A load carrier for a medical supplies plant has two long rails, and two cross members have to tie them together.

- The rails are stainless 304 box tube, 50 mm wide, 100 mm high and 2 mm thick, with their inner faces 260 mm apart.
- Film-wrapped rolls lie across the rails and the cross members, so the tops must be level and smooth.
- The carrier rests on a lifting plate that is 2 mm below the rails' undersides. Nothing may hang lower than the rails.
- Assume that half of a 500 kg load can bear on the middle of one cross member.

The carrier is wiped down often. It must not rust, nor hold dirt or water. All joints will be welded and ground flush. Order quantity: 400 pieces a year.

I use the rails' own section, 50 x 100 x 2 mm box tube in stainless 304. Top and underside then lie level with the rails without any fitting, and one stock tube serves the whole frame. Each piece is a square saw cut, 260 mm long, that butts against the rails' inner faces.

Strength is ample: 2.45 kN in the middle of 260 mm gives 159 N m, and the section's 15.0 cm³ makes that 11 MPa. The height is there for the level top, not for the load.

Welded all round, the tube is closed but for a 5 mm vent at mid-length, which lets hot gas out during welding. It is in the underside, away from the film. Left open, it would be the one spot that wiping doesn't reach: dirt and wash water could get in through it, and the tube's level floor wouldn't drain fully. So once the joints have cooled, the vent is welded shut and ground flush. That seals the tube, and nothing stands out below the rails' undersides.

CAD program (FreeCAD, mm):

```python
"""Carrier cross tube."""

import FreeCAD as App
import Part
from FreeCAD import Vector

CARRIER_W = 360
BOX_W = 50
BOX_H = 100
BOX_T = 2
BOX_R = 4
VENT_D = 5
CROSS_L = CARRIER_W - 2 * BOX_W


def rounded_bar(long, width, height, radius):
    bar = Part.makeBox(long, width, height, Vector(-long / 2, -width / 2, -height / 2))
    long_edges = [e for e in bar.Edges if e.BoundBox.XLength > long / 2]
    return bar.makeFillet(radius, long_edges)


def box_tube(long):
    outer = rounded_bar(long, BOX_W, BOX_H, BOX_R)
    inner = rounded_bar(long, BOX_W - 2 * BOX_T, BOX_H - 2 * BOX_T, BOX_R - BOX_T)
    return outer.cut(inner)


cross = box_tube(CROSS_L)
vent = Part.makeCylinder(VENT_D / 2, 3 * BOX_T, Vector(0, 0, -BOX_H / 2 - 1.5 * BOX_T))
cross = cross.cut(vent)  # vent for welding; weld shut and grind flush once the joints have cooled

result = cross
Part.show(result)
```
